We need the floor of a servo's gear room, with motor and position sensor hung beneath. Heights are from the case's top face, x from its middle.

- Top cover: eight-sided pilot, 9.07 mm half width, ends centred on x = ±10, up to 2.3. Up to 0.6 it is widened to 9.75 for a 0.8 mm seal cord, which lies round the floor on the case's top face.
- x = -10: bearing, bore 6 mm, heights 2.9 to 6.4, 293 N radial. A 2.5 mm sensor shaft passes up its centre. The sensor is 13 x 5.2 mm, with screws at (-2.7, ±4.6).
- x = 1: bush 3.5 x 2 mm, top at 1.3, for a turning 1.985 mm pin that reaches down to -0.8. Around the pin turns a 14.5 mm wheel, heights 1.3 to 2.5, fitted from above before the pin.
- x = 9.55: motor face at -1.6, boss 6 x 0.8 mm, M2 screws at y = ±6, in a 17.05 mm case bore. Its 3.8 mm pinion reaches 2.8 and drives that wheel.
- x = 10.15: fixed 1.985 mm pin from height 4. Its gear rests at 6.6 and is hollow beneath: 9.2 mm across up to 4.5, then 4.6 mm.
- Case: cavity of 8.1 mm half width round the sensor. The wall between it and the motor's bore has a notch at x = 1, 6.4 mm square and 1.9 mm deep.

Greased, 20,000 a year.

So many levels and bosses in one floor call for moulding. Glass-filled nylon gives the stiffness. Rim, post and pin seats are moulded with stock and milled together, because they set the gear centres.

The bearing's post is 5.99 mm across with a bore of about 3 mm for the sensor's shaft. At its shoulder, 293 N x 1.75 mm on a section modulus of 19.7 mm³ gives 26 MPa.

The fixed pin stands almost over the motor, so its tower rises from a hood that covers the motor pinion. The pin is pressed 2.6 mm deep into a 1.975 mm hole. The hood is 7.6 mm across and fits inside the hollow gear.

A pocket of 7.45 mm radius, open to the top, lets the large wheel drop in and opens the hood's side so that the teeth meet. It leaves the tower's wall about 0.65 mm thick there, the weakest place.

A 6.02 mm seat centres the motor's boss. The spigot round it has 0.15 mm of play in the case's bore, so the motor does the locating.

CAD program (build123d, mm):

```python
"""Gear deck. Floor of the gear room, with the motor and the potentiometer under it. stock: what the moulding has on its rim, post and seats"""

import math
from build123d import *

CASE_W = 20.5
DRAFT = 0.6
LEAD_IN = 0.3
END_X = 10  # centres of the eight-sided ends of rooms, lips and seals
CORNER_CORE = 7  # an eight-sided outline's corner radius is its half width less this
SCREW_CLEAR = 2.2
SCREW_PILOT = 1.65  # for a thread-forming screw of 2 mm
REBATE_H = 0.6  # squeezes the cord by a quarter
STAGES = [
    (0.3, 10, 47),  # wheel 1 is small enough to drop in between the bearing's post and the outer pin's tower
    (0.3, 12, 49),
    (0.3, 12, 49),
    (0.4, 13, 42),
]
CENTRES = [m * (pinion + wheel) / 2 for m, pinion, wheel in STAGES]
OUTPUT_X = -10
CENTRE_X = OUTPUT_X + CENTRES[3]
OUTER_X = CENTRE_X + CENTRES[2]
MOTOR_X = CENTRE_X + CENTRES[0]
PIN_SPARE = 0.35  # of depth beyond each bush, for a pin at its longest
GEAR_GAP = 0.4
WHEEL_1_Z = 1.3
WHEEL_1_W = 1.2
WHEEL_2_Z = WHEEL_1_Z + WHEEL_1_W + GEAR_GAP
PINION_1_Z = WHEEL_1_Z
PINION_2_Z = 6.6
BUSH_L = 2
BUSH_SEAT = 3.47
BUSH_LEAD = 0.15
LOWER_BUSH_Z = PINION_1_Z - BUSH_L
BUSH_BOSS_D = 5.4
OUTPUT_Z = WHEEL_2_Z
SEAT_LEAD = 0.2
RIB_T = 1
DECK_T = 1
DECK_FOOT_HALF = 8.7  # the seal lies round it
RIM_HALF, RIM_T, RIM_TOP, RIM_GAP = 9.05, 1.1, 2.3, 7.6
GEAR_POCKET_R = 7.45  # centres gear 1 within the lead of the pin that follows it
SPIGOT_H, SPIGOT_T, SPIGOT_PLAY = 1.6, 1, 0.15  # the motor in its bored pocket is the deck's pilot
POT_PLAY = 0.1
MOTOR_SEAT_D, MOTOR_SEAT_H = 6.02, 1  # takes the motor's boss
HOOD_D, HOOD_TOP, HOOD_ROOM_D, HOOD_ROOM_TOP, HOOD_DRAFT = 7.6, 4.1, 5.8, 3.1, 3
TOWER_D, TOWER_TOP, TOWER_BORE, TOWER_HOLE_Z = 4, PINION_2_Z, 1.975, 4
POST_D, POST_TOP, POST_FOOT_D, POST_BORE = 5.99, 6.3, 7.4, 2.9  # carries the lower bearing
HEAD_SEAT_D, HEAD_SEAT_Z = 4.2, 0.4  # motor screws
POT_BOSS_D, POT_PILOT_TOP = 4, 0.3
MOTOR_D = 17
MOTOR_SCREW_Y = 6
POT_D, POT_H, POT_EAR_T = 13, 5.2, 0.6
POT_EARS = [(7.3, -4.6), (7.3, 4.6)]
MOTOR_POCKET_D = 17.05
CAVITY_HALF = 8.1
UP = (Align.CENTER, Align.CENTER, Align.MIN)
DOWN = (Align.CENTER, Align.CENTER, Align.MAX)


def level(z, down=False):
    return Plane((0, 0, z), x_dir=(1, 0, 0), z_dir=(0, 0, -1 if down else 1))


def octagon_corners(half, start=None, end=None):
    """Corners of the eight-sided outline; start or end cuts it off square at that x."""
    side = half * math.tan(math.radians(22.5))
    right = [(END_X + side, -half), (END_X + half, -side), (END_X + half, side), (END_X + side, half)]
    left = [(-x, -y) for x, y in right]
    return ([(end, -half), (end, half)] if end is not None else right) + ([(start, half), (start, -half)] if start is not None else left)


def octagon(plane, half, start=None, end=None):
    with BuildSketch(plane) as outline:
        Polygon(*octagon_corners(half, start, end), align=None)
        fillet(outline.vertices(), half - CORNER_CORE)
    return outline.sketch


stock = 0.0

with BuildPart() as deck:
    extrude(octagon(level(0), DECK_FOOT_HALF), REBATE_H)
    extrude(octagon(level(REBATE_H), RIM_HALF + stock), RIM_TOP - REBATE_H)
    chamfer(deck.edges().group_by(Axis.Z)[-1], LEAD_IN + stock)

    # the output end stays solid round the post; the motor end is a tray
    with BuildSketch(level(DECK_T)):
        with Locations((END_X, 0)):
            Circle(RIM_HALF - RIM_T)
            Rectangle(END_X - CENTRE_X, 2 * (RIM_HALF - RIM_T), align=(Align.MAX, Align.CENTER))
        with Locations((CENTRE_X, 0)):
            Rectangle(RIM_GAP, CASE_W)
    extrude(amount=RIM_TOP, mode=Mode.SUBTRACT)

    # post of the lower bearing, hood of the motor pinion and tower of the outer pin; gear 1's pocket is open to the top between them
    with Locations((OUTPUT_X, 0, DECK_T)):
        Cylinder(POST_D / 2 + stock, POST_TOP - DECK_T, align=UP)
    chamfer(deck.edges().group_by(Axis.Z)[-1], LEAD_IN + stock)
    for x, d, top in ((OUTPUT_X, POST_FOOT_D, OUTPUT_Z + stock), (MOTOR_X, HOOD_D, HOOD_TOP), (OUTER_X, TOWER_D, TOWER_TOP + stock)):
        with Locations((x, 0, DECK_T)):
            Cylinder(d / 2, top - DECK_T, align=UP)
    with BuildSketch(level(DECK_T)):
        with Locations((CENTRE_X, 0)):
            Circle(GEAR_POCKET_R)
    extrude(amount=TOWER_TOP, taper=-DRAFT, mode=Mode.SUBTRACT)

    # spigots that enter the middle case, the motor's seat, the bush boss and the potentiometer's bosses
    with BuildSketch(level(0, down=True)):
        with Locations((MOTOR_X, 0)):
            Circle(MOTOR_POCKET_D / 2 - SPIGOT_PLAY)
            Circle(MOTOR_POCKET_D / 2 - SPIGOT_PLAY - SPIGOT_T, mode=Mode.SUBTRACT)
            Circle(HOOD_ROOM_D / 2 + SPIGOT_T)
            Rectangle(HEAD_SEAT_D + 1.6, 2 * MOTOR_SCREW_Y + 3.4)
            Rectangle(MOTOR_D - SPIGOT_T, RIB_T)
        with Locations((CENTRE_X, 0)):
            Circle(BUSH_BOSS_D / 2)
            Rectangle(BUSH_BOSS_D, 4, align=(Align.MAX, Align.CENTER))
        with Locations((OUTPUT_X, 0)):
            Circle(CAVITY_HALF - SPIGOT_PLAY)
            Circle(POT_D / 2 + POT_PLAY, mode=Mode.SUBTRACT)
    extrude(amount=SPIGOT_H)
    pot_screws = [(OUTPUT_X + x, y) for x, y in POT_EARS]
    with BuildSketch(level(0, down=True)):
        with Locations(*pot_screws):
            Circle(POT_BOSS_D / 2)
    extrude(amount=POT_H - POT_EAR_T, taper=DRAFT)

    # holes
    with BuildSketch(level(-SPIGOT_H)):
        with Locations((MOTOR_X, 0)):
            Circle(HOOD_ROOM_D / 2)
    extrude(amount=SPIGOT_H + HOOD_ROOM_TOP, taper=HOOD_DRAFT, mode=Mode.SUBTRACT)
    if not stock:
        with Locations((MOTOR_X, 0, -SPIGOT_H)):
            Cylinder(MOTOR_SEAT_D / 2, MOTOR_SEAT_H, align=UP, mode=Mode.SUBTRACT)
    with Locations((MOTOR_X, 0, -SPIGOT_H)):
        Cone(MOTOR_SEAT_D / 2 + SEAT_LEAD, MOTOR_SEAT_D / 2 - SEAT_LEAD, 2 * SEAT_LEAD, align=UP, mode=Mode.SUBTRACT)
    with BuildSketch():
        with Locations((OUTPUT_X, 0)):
            Circle(POST_BORE / 2 + 0.08)
    extrude(amount=POST_TOP, taper=DRAFT, mode=Mode.SUBTRACT)
    with BuildSketch(level(POT_EAR_T - POT_H)):
        with Locations(*pot_screws):
            Circle(SCREW_PILOT / 2 + 0.02)
    extrude(amount=POT_H - POT_EAR_T + POT_PILOT_TOP, taper=DRAFT, mode=Mode.SUBTRACT)
    for x, d, floor, mouth in ((OUTER_X, TOWER_BORE, TOWER_HOLE_Z, TOWER_TOP), (CENTRE_X, BUSH_SEAT, LOWER_BUSH_Z, DECK_T)):
        with Locations((x, 0, floor + stock)):
            Cylinder(d / 2 - stock, mouth - floor, align=UP, mode=Mode.SUBTRACT)
        with Locations((x, 0, mouth + stock)):
            Cone(d / 2 - stock, d / 2 + BUSH_LEAD + stock, BUSH_LEAD + 2 * stock, align=DOWN, mode=Mode.SUBTRACT)
    with Locations((CENTRE_X, 0, LOWER_BUSH_Z - PIN_SPARE)):
        Cylinder(SCREW_CLEAR / 2, BUSH_L, align=UP, mode=Mode.SUBTRACT)
    with Locations(*[(MOTOR_X, side * MOTOR_SCREW_Y, HEAD_SEAT_Z) for side in (-1, 1)]):
        Cylinder(HEAD_SEAT_D / 2, RIM_TOP, align=UP, mode=Mode.SUBTRACT)
        Cylinder(SCREW_CLEAR / 2, HEAD_SEAT_Z + SPIGOT_H, align=DOWN, mode=Mode.SUBTRACT)

result = deck.part
```
